Piston for a disposable 5 mL dispensing syringe, worked by a pipette that grips its upper end. Heights are from the sealing edge.

- Barrel: polypropylene, bore 11.28 ± 0.02 mm. With the piston home, the bore's floor slopes from 0.1 below the datum at the wall to 1.0 below at a throat, 3.4 mm across, which narrows to 1.9 mm at 21 below.
- Travel: 50 mm up.
- Pipette's jaws: they grip from 69.4 up, with V-ribs at 45° that fit three grooves, 0.9 deep, 2.5, 5 and 7.5 below the piston's top. The top is at 78.9, and the head is 5.6 mm across.
- Push up to 22 N, pull up to 20 N.
- It must seal water and alcohol without grease, drag little, and leave little liquid in the throat.
- Used once; 20,000 a year.

With no grease and no separate seal, the piston's own material has to do the sealing. HDPE is softer than the barrel's polypropylene and slides on it. A lip 2.2 mm long, 0.39 mm thick at its edge and 0.43 mm at its root, stands free round the front. It is 11.40 mm across, 0.12 mm over the bore, so it stays pressed on when the bore is at either limit. A thicker lip would press harder and drag more.

Below it a nose 20.9 mm long fills the throat with 0.15 mm of gap all round, which pushes most of the liquid out.

The rod is a cross of 1.5 mm ribs, 10.3 mm wide. It is stiff for its weight and cools evenly in the injection mould. A collar ends it at 68.3 mm, 1.1 mm short of the jaws.

The head's grooves leave a core 3.8 mm thick, so a 20 N pull gives 20 / 11.3 = 1.8 MPa. The mould parts along a rib, but one unsplit ring forms the lip's edge, since a seam there would leak.

The model, in CadQuery:

```python
"""Syringe piston."""

import cadquery as cq

PISTON_Z = 97.1  # the sealing edge over the barrel's tip, with the syringe full
CARRIAGE_Z = 183  # the origin of the pipette's jaws over the same tip; JAW_BOTTOM is from here
JAW_BOTTOM = -16.5
BORE_R = 5.64
LIP_PRESS, ROD_R, PISTON_L = 0.06, 5.25, 78.9
LIP_T = 0.38
LIP_L = 2.2
NOSE_L = 20
THROAT = (1.7, 0.95)
PISTON_HEAD_R, RING_DEPTH, RING_ROOT, RING_PITCH, RINGS = 2.8, 0.9, 0.3, 2.5, 3


def turned(points):
    """The outline (r, z) revolved about z."""
    return cq.Workplane("XZ").polyline(points).close().revolve(360, (0, 0), (0, 1))


def piston_head(top):
    """The right outline (r, z) of the piston's head, downward from its top: V-grooves, whose flanks draw it into line from 0.8 off."""
    outer, root = PISTON_HEAD_R, PISTON_HEAD_R - RING_DEPTH
    wide, narrow = RING_ROOT / 2 + RING_DEPTH, RING_ROOT / 2
    rings = [top - k * RING_PITCH for k in range(1, RINGS + 1)]
    return [p for z in rings for p in ((outer, z + wide), (root, z + narrow), (root, z - narrow), (outer, z - wide))]


lip, neck = BORE_R + LIP_PRESS, CARRIAGE_Z + JAW_BOTTOM - 1.1 - PISTON_Z

# A long nose fills the nozzle's throat; the thin sealing lip round it is drawn at its free size
nose = turned([
    (0, -NOSE_L - 0.9), (THROAT[1] - 0.15, -NOSE_L - 0.7), (THROAT[0] - 0.15, -0.9), (4.55, -0.25), (4.75, LIP_L), (5.05, LIP_L), (lip - LIP_T, 0),
    (lip - 0.08, 0), (lip, 0.1), (lip, 0.25), (5.05 + LIP_T + 0.05, LIP_L), (ROD_R, 3.2), (0, 3.2)])

# Cross-ribbed rod, collar and ringed head
rib = cq.Workplane("XY", origin=(0, 0, 3)).box(1.5, 2 * ROD_R - 0.2, neck - 4, centered=(True, True, False))
cross_rib = (
    cq.Workplane("YZ")
    .center(0, (2.5 + neck - 0.5) / 2)
    .rect(1.5, neck - 3)
    .extrude(ROD_R - 0.1, both=True, taper=1)
)
head = turned([
    (0, PISTON_L), (PISTON_HEAD_R - 0.5, PISTON_L), (PISTON_HEAD_R, PISTON_L - 0.5), *piston_head(PISTON_L),
    (PISTON_HEAD_R, neck), (ROD_R, neck - 0.2), (ROD_R, neck - 1.3), (0, neck - 1.5)])

result = nose.union(rib).union(cross_rib).union(head)
```
